Each pole of our 2000 A circuit breaker has a measuring coil round its busbar, and this part is what that coil is wound on. The signal must stay linear up to fault peaks of 176 kA and be about 0.27 V at 2000 A, 50 Hz.

The winding is 2200 turns of 0.14 mm wire in two even layers. It adds 0.5 mm on every face. Wound, the coil must fit a ring-shaped room 83 × 48 mm outside, with 11.5 mm corners, round a sleeve of 64 × 24 mm. It gets 6 mm of the room's depth and is then potted in epoxy. The bar inside the sleeve is 60 × 20 mm and warm, in 40 °C air. The neighbouring bars, 95 mm away, should disturb the reading as little as possible.

We need 12,000 a year.

A signal that stays linear to 176 kA rules out iron, which would saturate. So the former is plastic, and its section and the turns per millimetre set the signal.

It is a flat ring, 82 × 47 mm outside and 5 mm high, which leaves 0.5 mm all round for the wire. The ring is 6 mm wide. Its 29.7 mm² with 10 turns per mm gives 4π·10⁻⁷ × 10,000 × 29.7·10⁻⁶ × 314 × 2000 = 0.23 V, and the winding's own thickness adds the rest.

The section is the same all the way round, corners included, so the turns can be spread evenly and the neighbouring bars' fields largely cancel. On the straight sides a layer's turns are 0.2 mm apart, and the wire is about 0.16 mm thick with its enamel, so each layer lies flat. In the corners the inner edge has a radius of 5 mm and the ring's middle one of 8 mm, so the turns come 0.2 × 5/8 = 0.125 mm apart there and can't lie side by side. They pile up about three deep, 0.48 mm, which the 0.5 mm just takes.

I chose injection-moulded PBT with 30% glass, flame retardant: it stays stiff and keeps its size beside a warm bar. Inside and outside have 0.6° of draft from half height towards both faces, where the ring is 0.05 mm narrower.

The four edges that the wire is pulled over have a radius of 0.5 mm. Sharp ones can cut its enamel, and a coil with shorted turns reads too low. Flash on the rounds could cut it too, so the mould parts at half height, where the wire runs straight, 2 mm clear of them. Rounds and draft together take only 0.3 mm² off the section.

The part in FreeCAD (millimetres):

```python
"""Sensor former."""

import math

import FreeCAD as App
import Part
from FreeCAD import Vector


DEEP_DRAFT = 0.6
CT_HALF = (41.5, 24)
CT_CORNER = 11.5
SENSOR_DEPTH = 6
SENSOR_LAYER = 0.5
SENSOR_FORMER = 6
SENSOR_EDGE = 0.5


def rect(x, y, radius, z):
    """Rounded rectangle about the z axis, from its half sizes."""
    u, v = x - radius, y - radius
    k = radius * math.sqrt(0.5)
    edges = [
        Part.LineSegment(Vector(-u, -y, z), Vector(u, -y, z)),
        Part.Arc(Vector(u, -y, z), Vector(u + k, -v - k, z), Vector(x, -v, z)),
        Part.LineSegment(Vector(x, -v, z), Vector(x, v, z)),
        Part.Arc(Vector(x, v, z), Vector(u + k, v + k, z), Vector(u, y, z)),
        Part.LineSegment(Vector(u, y, z), Vector(-u, y, z)),
        Part.Arc(Vector(-u, y, z), Vector(-u - k, v + k, z), Vector(-x, v, z)),
        Part.LineSegment(Vector(-x, v, z), Vector(-x, -v, z)),
        Part.Arc(Vector(-x, -v, z), Vector(-u - k, -v - k, z), Vector(-u, -y, z)),
    ]
    return Part.Wire([edge.toShape() for edge in edges])


def ct_outline(offset, z):
    return rect(CT_HALF[0] + offset, CT_HALF[1] + offset, CT_CORNER + offset, z)


def pad(offset, height, draft):
    """Extrudes the outline along z; draft narrows it from half height, where the mould parts, towards both ends."""
    middle = height / 2
    inset = middle * math.tan(math.radians(draft))
    return Part.makeLoft([ct_outline(offset - inset, 0), ct_outline(offset, middle), ct_outline(offset - inset, height)], True, True)


height = SENSOR_DEPTH - 2 * SENSOR_LAYER
former = pad(-SENSOR_LAYER, height, DEEP_DRAFT)
former = former.cut(pad(-SENSOR_LAYER - SENSOR_FORMER, height, -DEEP_DRAFT))
# The wire is pulled over the edges of both faces
rims = [edge for edge in former.Edges if abs(edge.CenterOfMass.z - height / 2) > height / 2 - 0.01]
former = former.makeFillet(SENSOR_EDGE, rims)

result = former
Part.show(result)
```
